Design the insulation between the winding and the iron in each slot of a servo motor's stator.

1. The core is 70 mm long, ±0.25 mm, with twelve slots. Each slot's floor and its shoes' outer faces lie square to the neighbouring teeth, 53.1 and 40.3 mm along them from the axis; its flanks are parallel to them, 5.5 mm from each tooth's middle. Its corners have 0.5 mm radius, the shoes' tips 0.3 mm.
2. The opening to the 78 mm bore is 4.6 mm wide. A winding needle 2.8 mm wide passes through it, and its flanks must be covered to within 0.5 mm of the bore.
3. The rotor is 76.5 mm across.
4. End pieces stand on the core's ends between neighbouring liners.
5. The winding is of the 200 V class, its insulation must bear class F heat (155 °C), and it is varnished afterwards.
6. It slides in from one end. 72,000 a year.

PPSU stays stiff well above class F's 155 °C and extrudes to a thin, even wall. One profile, cut to length, needs no folding at the machine and can't spring out of the slot.

The wall is 0.5 mm and follows the slot with 0.05 mm of play on every side, enough to slide in; the varnish fills it later.

At the opening, both lips turn down between the shoes to 39.3 mm from the axis, which covers all but the last 0.4 mm of steel. They leave 4.6 - 2 x 0.55 = 3.5 mm for the needle, and stay 1 mm clear of the rotor.

The length is 74.6 mm, so a cuff of 2.3 mm stands out at each end. A leak from the wire must cross that cuff and the wall's edge, 2.8 mm in all, to reach the iron.

The part in CadQuery (millimetres):

```python
"""Slot liner."""

import math
import cadquery as cq

SLOTS = 12
SHEETS = 140
SHEET_T = 0.5
TOOTH_W = 11
SHOE_Y = 40.3
YOKE_Y = 53.1
SLOT_R = 0.5
SHOE_R = 0.3
SLOT_OPENING = 4.6          # 3.5 between the liner's lips, for a winding needle 2.8 wide
LINER_T, LINER_LIP_R, LINER_CUFF = 0.5, 39.3, 2.3       # lips and cuffs give over 2.5 of creepage to the iron
SLOT_PLAY = 0.05                                        # lets the liner slide into the stack; the varnish fills it
CORE_L = SHEETS * SHEET_T
LINER_L = CORE_L + 2 * LINER_CUFF


def tan(degrees):
    return math.tan(math.radians(degrees))


def polar(radius, degrees):
    return radius * math.cos(math.radians(degrees)), radius * math.sin(math.radians(degrees))


def outline(*corners):
    """A closed outline through (x, y) or (x, y, corner radius), from a sharp first corner."""
    points = [cq.Vector(x, y) for x, y, *_ in corners]
    path = cq.Workplane("XY").moveTo(points[0].x, points[0].y)
    for k in range(1, len(corners)):
        point, radius = points[k], sum(corners[k][2:])
        if radius:
            come = (point - points[k - 1]).normalized()
            go = (points[(k + 1) % len(points)] - point).normalized()
            back = radius * math.tan(come.getAngle(go) / 2)
            start, end = point - come * back, point + go * back
            path = path.lineTo(start.x, start.y).tangentArcPoint((end.x, end.y), relative=False)
        else:
            path = path.lineTo(point.x, point.y)
    return path.close()


def beside(x, y, *rest):
    """The same point of a tooth on the facing side of the next tooth."""
    radius, angle = math.hypot(x, y), math.degrees(math.atan2(y, x))
    return (*polar(radius, 180 - 360 / SLOTS - angle), *rest)


def lip(radius, inset=0):
    """A point on the side of the slot's opening, radius along the slot's middle."""
    across = inset - SLOT_OPENING / 2
    c, s = polar(1, 180 / SLOTS)
    return across * c + radius * s, radius * c - across * s


def shoe_tip(inset=0):
    (x, y), high = lip(SHOE_Y, inset), SHOE_Y + inset
    return x + (high - y) * tan(180 / SLOTS), high, SHOE_R + inset


def liner_corners(depth):
    """The slot liner's line at that depth in its wall; its lips turn down into the opening and leave it free."""
    inset = SLOT_PLAY + depth
    x, y, radius = TOOTH_W / 2 + inset, YOKE_Y - inset, SLOT_R + LINER_T - depth
    side = [lip(LINER_LIP_R, inset), shoe_tip(inset), (x, SHOE_Y + inset, radius), (x, y, radius)]
    return side + [(y * tan(180 / SLOTS), y, radius)] + [beside(*c) for c in side[::-1]]


result = outline(*liner_corners(0), *liner_corners(LINER_T)[::-1]).extrude(LINER_L)
```
